An ear funnel is carried on the front of a clear instrument shell, and this wall carries the funnel's collar. With y from the shell's centreline and z from its underside, the collar's axis lies at y 17, z 30.35. Its pilot is 13 mm in diameter, and two M2 screws with 6 mm washer heads stand 12 mm to either side. The collar must be free to shift 1 mm in any direction before it is tightened, because a probe centres it. The funnel's base, 17.5 mm across, should still hide the opening.

The side walls stand 86 mm apart inside, are 3 mm thick, and have slots 12.15 mm high at z 38. The 3 mm floor has tabs 12 mm wide at y -22 and +22. The lid rests at z 67. Loads are those of plugging the funnel in by hand; build 10 a year.

One flat plate does this job: 3 mm cast acrylic, laser-cut, 86 mm wide and 67 mm high. Two 12 mm tabs at z 38 enter the side walls, and two 12.15 mm slots take the floor's tabs, so the corner is square before it is cemented.

The float sets the three holes. The pilot's hole is 15 mm, which gives the 13 mm pilot 1 mm all round. The screw holes are 4 mm for the same movement of an M2 screw. At the end of the float a 6 mm washer head reaches 3 - 1 = 2 mm on its short side and just covers its hole.

The funnel's base then reaches 8.75 - 1 = 7.75 mm, against the opening's radius of 7.5 mm, so the opening stays hidden. With 1.25 mm of float both would be uncovered.

The part in CadQuery (millimetres):

```python
"""Shell front wall, drawn flat: X is y from the shell's centreline, and Y is z from its underside."""

import cadquery as cq

T = 3  # cast acrylic sheet
TAB, TAB_PLAY = 12, 0.15  # tabs that locate the panels for cementing
SHELL_W = 92
SHELL_H = 70
SHELL_OUT, SHELL_IN, SHELL_TOP = SHELL_W / 2, SHELL_W / 2 - T, SHELL_H - T
FRONT_TABS = (-22, 22)
CORNER_TAB_Z = 38
AXIS_Z = 30
PROBE_Y = 17
COLLAR_PILOT = 13
COLLAR_EAR = 12
COLLAR_FLOAT = 1  # to every side; the collar's screws are tightened when the probe has centred it
ROD_OFF = 0.35  # the collar's axis lies so much above AXIS_Z
TUBE_Z = AXIS_Z + ROD_OFF


def tabs(places, wide, high):
    return cq.Workplane("XY").pushPoints(places).rect(wide, high).extrude(T)


def holes(places, d):
    return cq.Workplane("XY").pushPoints(places).circle(d / 2).extrude(T)


wall = (
    cq.Workplane("XY")
    .rect(2 * SHELL_IN, SHELL_TOP)
    .extrude(T)
    .translate((0, SHELL_TOP / 2, 0))
    .union(tabs([(side * (SHELL_OUT - T / 2), CORNER_TAB_Z) for side in (-1, 1)], T, TAB))
    .cut(tabs([(y, 0) for y in FRONT_TABS], TAB + TAB_PLAY, 2 * T))
    .cut(holes([(PROBE_Y, TUBE_Z)], COLLAR_PILOT + 2 * COLLAR_FLOAT))
    .cut(holes([(PROBE_Y + side * COLLAR_EAR, TUBE_Z) for side in (-1, 1)], 2 + 2 * COLLAR_FLOAT))  # M2
)

result = wall
```
